Two of these plates hold the last rope sheave at the tip of a small crane jib, with 26 mm between them, so 400 are needed a year. From the sheave's axis, the jib's 40 x 60 x 3 mm tube, with 6 mm corner radii, has its end face 42 mm behind and its underside 6 mm below; the sheave is 68 mm across on an M12 bolt, the 4 mm rope comes down to it from behind at 30 degrees and drops straight down in front, and a 10 mm sleeve on an M6 bolt must stop it jumping off at the front. If the hook jams against the tip, the rope pulls with 2.4 kN, and the crane is used outdoors.

The two rope pulls add up to 2.4 kN, most of it pointing back at the tube. So I let the cheek push that part straight into the tube: a notch fits the tube's lower front corner, with 48 mm of edge against the end face and about 41 mm to weld along the tube's rounded lower corner.

Each cheek takes 1.2 kN. In 6 mm S235 the bolt presses with 1,200 / (12 x 6) = 17 MPa. The plate could be thinner for that, but it has to be welded square and take knocks at the very front of the machine. Laser cutting gives outline and both holes in one go, and the same plate serves left and right.

The sleeve's hole lies 41 mm ahead of the axis and 3 mm up. That leaves 2 mm between sleeve and sheave, half the rope's thickness, so the rope can't pass. The outline runs round sheave and sleeve in rounded corners.

CAD program (FreeCAD, mm):

```python
"""Tip cheek."""

import math

import FreeCAD as App
import Part
from FreeCAD import Vector

CLEAR = {3: 3.4, 4: 4.5, 5: 5.5, 6: 6.6, 8: 9, 10: 11, 12: 13.5, 20: 21}  # clearance holes
JIB_Z = 590
INNER_X = -848
INNER_H = 60
SHEAVE_X = -890
SHEAVE_Z = 566
CHEEK_T = 6
CHEEK_HOLE = 12.5
NOTCH = (INNER_X - SHEAVE_X, JIB_Z - INNER_H / 2 - SHEAVE_Z)
CHEEK_OUTLINE = [(*NOTCH, 0), (NOTCH[0], 42, 0), (-12, 50, 35), (-59, 4, 12), (-14, -40, 45), (76, -29, 18), (90, NOTCH[1], 4)]  # corner and radius, from the sheave
KEEPER_AT = (-41, 3)
KEEPER_BORE = CLEAR[6]


def rounded_outline(corners):
    """Polygon from (x, y, radius) corners."""
    points = [Vector(x, y, 0) for x, y, r in corners]
    ends = []
    arcs = []
    for i, (x, y, r) in enumerate(corners):
        p = points[i]
        if not r:
            ends.append((p, p))
            arcs.append(None)
            continue
        a = (points[i - 1] - p).normalize()
        b = (points[(i + 1) % len(points)] - p).normalize()
        half = a.getAngle(b) / 2
        setback = r / math.tan(half)
        start = p + a * setback
        end = p + b * setback
        middle = p + (a + b).normalize() * (r / math.sin(half) - r)
        ends.append((start, end))
        arcs.append(Part.Arc(start, middle, end).toShape())

    edges = []
    for i, arc in enumerate(arcs):
        if arc:
            edges.append(arc)
        edges.append(Part.LineSegment(ends[i][1], ends[(i + 1) % len(ends)][0]).toShape())
    return Part.Face(Part.Wire(edges))


cheek = rounded_outline(CHEEK_OUTLINE).extrude(Vector(0, 0, CHEEK_T))
cheek = cheek.cut(Part.makeCylinder(CHEEK_HOLE / 2, CHEEK_T + 2, Vector(0, 0, -1)))
cheek = cheek.cut(Part.makeCylinder(KEEPER_BORE / 2, CHEEK_T + 2, Vector(*KEEPER_AT, -1)))

result = cheek
Part.show(result)
```
